Heights run forward from the rotor's rear face, in mm.
- Drives a small underwater vehicle: 50 N ahead and 40 N astern, at up to 3,800 rpm. The motor gives 0.5 N m at peak. Ahead is clockwise, seen from the front.
- Rotor: 35.6 across, from 0 to 25. Its rear face has two M3 threads at radius 10, opposite each other, and two 6 mm flushing holes at radius 10.5, a quarter turn away.
- Fixed hubs, 40 across, end at -3 behind and start at 27 ahead. The rear one is hollow, open 36 across toward the rotor, which leaves room for screw heads, and it unclips.
- Duct: 78 bore at height 0, wider ahead.
- Crews replace it on the boat from behind, with a screwdriver or key.
- Sand, weed and knocks.
- 1,600 a year of this hand.

The thrust fixes the pitch. Between a 40 mm hub and 76 mm tips the swept area is 0.00328 m², so 50 N in a duct needs √(50/3.28) = 3.9 m/s. At 63.3 turns a second a 74 mm pitch gives 4.7 m/s, which leaves about a sixth for slip.

The hub is a cup over the rotor, bored 35.8 mm, so it lines up with the fixed hubs and adds little length. It stops 1 mm short of each. Its 2 mm floor takes two M3 screws from behind and repeats the flushing holes, so water still cools the motor.

It is moulded in polycarbonate, which takes knocks. Each of the three blades covers 64° of turn. They do not overlap, so a two-part mould can open along the axis.

The blades are up to 2.8 mm thick at the root, measured along the axis, and 1.8 at the tip, thinner toward both edges. They flare into the hub, where bending is greatest.

The model, in CadQuery:

```python
"""Propeller. A cup over the rotor with three helical blades, each flared into the hub.
z points forward; the rotor's rear face, the brief's height 0, is at z = -22."""

import math
import cadquery as cq

M3_HOLE = 3.4
HUB_R = 20
SHAFT_Z = (-22, 19)
PROP_SCREW_R, FLUSH_R, FLUSH_D = 10, 10.5, 6
PROP_R, PROP_PITCH, BLADES, BLADE_Z = 38, 74, 3, -16
PROP_RIM_Z, PROP_END_T, PROP_BORE = 4, 2, 35.8
BLADE_ROWS = [(-32, 33.5, 0.4), (-23, 36.6, 0.8), (-12, PROP_R, 1), (0, PROP_R, 1), (12, PROP_R, 0.9), (23, PROP_R, 0.7), (32, 37.4, 0.4)]  # angle, tip radius, fullness
BLADE_ROOT_T, BLADE_TIP_T, BLADE_FOOT, HUB_DRAFT = 2.8, 1.8, (-23.8, -8), 1


def section(points):
    """A half section through points (r, z)."""
    return cq.Wire.makePolygon([cq.Vector(r, 0, z) for r, z in points], close=True)


def blade_height(angle):
    return BLADE_Z - PROP_PITCH * angle / 360


floor, end, bore = SHAFT_Z[0], SHAFT_Z[0] - PROP_END_T, PROP_BORE / 2
root_r, slope, (low, high) = HUB_R - 1, math.tan(math.radians(HUB_DRAFT)), BLADE_FOOT
origin, z_axis = cq.Vector(0, 0, 0), cq.Vector(0, 0, 1)

part = (
    cq.Workplane("XZ")
    .polyline([(0, end), (HUB_R - 0.6, end), (HUB_R - slope * (BLADE_Z - end - 0.5), end + 0.5), (HUB_R, BLADE_Z), (HUB_R - slope * (PROP_RIM_Z - BLADE_Z), PROP_RIM_Z),
               (bore + slope * (PROP_RIM_Z - floor), PROP_RIM_Z), (bore, floor), (0, floor)])
    .close()
    .revolve(360, (0, 0), (0, 1))
)

ribs = []
for angle, tip_r, fullness in BLADE_ROWS:
    z, root, tip = blade_height(angle), fullness * BLADE_ROOT_T / 2, max(fullness * BLADE_TIP_T, 1) / 2
    rib = [(root_r, low), (HUB_R - 0.45, low), (HUB_R + 0.5, z - root), (tip_r, z - tip), (tip_r, z + tip), (HUB_R + 0.5, z + root), (HUB_R - 0.45, high), (root_r, high)]
    ribs.append(section(rib).rotate(origin, z_axis, angle))
blade = cq.Solid.makeLoft(ribs)
for i in range(BLADES):
    part = part.union(cq.Workplane(obj=blade.rotate(origin, z_axis, i * 360 / BLADES)))

result = (
    part.copyWorkplane(cq.Workplane("XY", origin=(0, 0, floor)))
    .polarArray(PROP_SCREW_R, 0, 360, 2)
    .hole(M3_HOLE, PROP_END_T)
    .polarArray(FLUSH_R, 90, 360, 2)
    .hole(FLUSH_D, PROP_END_T)
)
```
